- Thumb of a robot's right hand. It opens for a guest's hand and closes almost onto the palm.
- Datum: its pivot; x across the hand toward the index finger's side, y out of the palm, z toward the wrist. Positions hold with the thumb 10° open, out of 80°.
- Pivot: a 2 mm pin along x, held in lugs 12.5 mm apart.
- One drive only: a 2 mm cross pin, 11 mm long, travels along z at y -6, from z -5 to +5, with up to 50 N. In this pose it is at z 3.5. Its 3 mm rod comes from below.
- The palm's face lies at about y 9.
- The thumb should reach 60 to 90 mm below the pivot.
- People hold it, so it needs round forms throughout.
- 40 a year, indoors.

With one drive, a second joint would need a linkage, so the thumb is one rigid piece, already bent. Its curved rods and slotted hub suit resin printing.

The hub is 12 mm wide and 9.5 mm in radius, with a 2.24 mm bore that turns on the pin. An open fork, 2.2 mm wide, points at the drive pin: atan(3.5/6) = 30° above level in this pose. It lets the pin slide as the thumb swings. A 3.6 mm slot clears the drive's rod. The pin has at least a 6 mm lever, so 50 N gives 0.3 N m, or about 4 N near the tip.

An 11 mm thick arm carries the thumb out past the palm's face. Up to about 10 mm of it lies bare between the palm and the first rod, where square edges would press into a guest's hand, so its four long edges are rounded to a 2 mm radius. The hub's rim stays square: it stands only about 0.5 mm out of the palm, between the lugs. Two tapered rods with round ends follow, of 10 to 9 mm and 8.4 to 7.4 mm radius. The small step between them reads as a knuckle. The tip ends 75 mm below the pivot.

The model, in build123d:

```python
"""Right thumb. The right thumb about its pivot, in the hand's directions."""

from build123d import *

THUMB_OPEN = 10
LEVER = 6
FINGER_RANGE = 80
Z = Vector(0, 0, 1)


def frame(at, z=Z, x=None):
    return Location(Plane(Vector(at), x_dir=x, z_dir=z))


def block(x0, x1, y0, y1, z0, z1):
    return Solid.make_box(abs(x1 - x0), abs(y1 - y0), abs(z1 - z0), Plane((min(x0, x1), min(y0, y1), min(z0, z1))))


ROOT_W = 12
ROOT_R = 10
ARM_WAY = Vector(0, 1, 0).rotate(Axis.X, -24)  # from the pivot out past the palm


def capsule(a, b, start, end):
    """A tapered rod with round ends, of those radii."""
    a, b = Vector(a), Vector(b)
    length = (b - a).length
    with BuildPart() as part:
        with BuildSketch(Plane.XZ):
            with BuildLine():
                RadiusArc((0, -start), (start, 0), -start)
                Line((start, 0), (end, length))
                RadiusArc((end, length), (0, length + end), -end)
                Line((0, length + end), (0, -start))
            make_face()
        revolve(axis=Axis.Z)
    return frame(a, b - a) * part.part


with BuildPart() as part:
    with BuildSketch(Plane.YZ):
        Circle(ROOT_R - 0.5)
        Circle(1.12, mode=Mode.SUBTRACT)
        with PolarLocations(LEVER + 3.8, 1, 180 - FINGER_RANGE / 2 + THUMB_OPEN):
            SlotCenterToCenter(8, 2.2, mode=Mode.SUBTRACT)
    extrude(amount=ROOT_W / 2, both=True)
    with BuildSketch(Plane(ARM_WAY * 5, x_dir=(1, 0, 0), z_dir=ARM_WAY)):  # the arm starts inside the hub, clear of the bore
        RectangleRounded(ROOT_W, 11, 2)  # people hold it
    extrude(amount=17)
    add(block(-1.8, 1.8, -12, -2.6, -12, 12), mode=Mode.SUBTRACT)
    add(capsule((0.5, 21, -9), (9, 27, -38), 10, 9))
    add(capsule((9, 27, -40), (17, 31, -68), 8.4, 7.4))

result = part.part
```
